Keep spilled sealant and oil out of a robot's cable box: that is this seal's whole job. It lies between the box's rim and a flat lid, which is opened now and then to reach a circuit board.

- Rim: 110 × 150 outside, corner radius 5, wall 4 thick.
- Lid: flat, same outline. The seal stays on it when it comes off.
- Gap between rim and lid when screwed down: 1.15.
- Screws: six M4 pass inside the box through holes of 4.5 in the lid. From the centre they lie at x ±46, y 65; at x ±46, y 17; and at x -46 and 22, y -65.
- No pressure, room temperature.
- 50 a year.

A flat ring of NBR, which stands oil, follows the rim. It is 1.5 thick, so a gap of 1.15 squeezes it by 0.35, or 23%. That is enough to take up an uneven coat of paint, and light enough for a thin lid. Only the rubber holds the lid off the rim, so the screws are tightened evenly until the gap is 1.15, and no further.

Outside it matches the box, 110 × 150 with 5 mm corners. Inside, the opening is 98 × 138, which makes the band 6 wide on a 4 mm wall. The extra 2 mm gives more area for bonding to the lid, and keeps the inner edge of the wall covered if the lid sits a little off.

That width also just clears the screws: the nearest hole ends at 48.25 from the middle and the band begins at 49. So the ring needs no holes, and no screw can drag it. It is cut flat from sheet and needs no mould.

The ring alone does not keep the box tight, though. The six screw holes lie inside it, and oil can creep through them from under the screw heads. The model still lacks sealing washers there, so the lid's designer is asked for six for M4, one under each head before the lid is fitted: NBR bonded to a steel ring, 7 across like the head and 1 thick. They take 1 from the 9.85 that the screws reach beyond the box. The wall that holds their threads is 7 thick, so the 8.85 left still fills it, and the screws hold as well as before.

CAD program (CadQuery, mm):

```python
"""Lid gasket. Z = 0 lies on the lid. The ring's centre is at Y = 87, not at the origin."""

import cadquery as cq

GASKET_T = 1.5
BOX_W = 110
BOX_H = 150
BOX_Z = 87
BOX_WALL = 4


def rounded(w, h, r, centre=(0, 0)):
    return (
        cq.Workplane("XY")
        .center(*centre)
        .rect(w, h)
        .extrude(GASKET_T)
        .edges("|Z")
        .fillet(r)
    )


seal = rounded(BOX_W, BOX_H, BOX_WALL + 1, (0, BOX_Z)).cut(
    rounded(BOX_W - 3 * BOX_WALL, BOX_H - 3 * BOX_WALL, 2, (0, BOX_Z))
)

result = seal
```
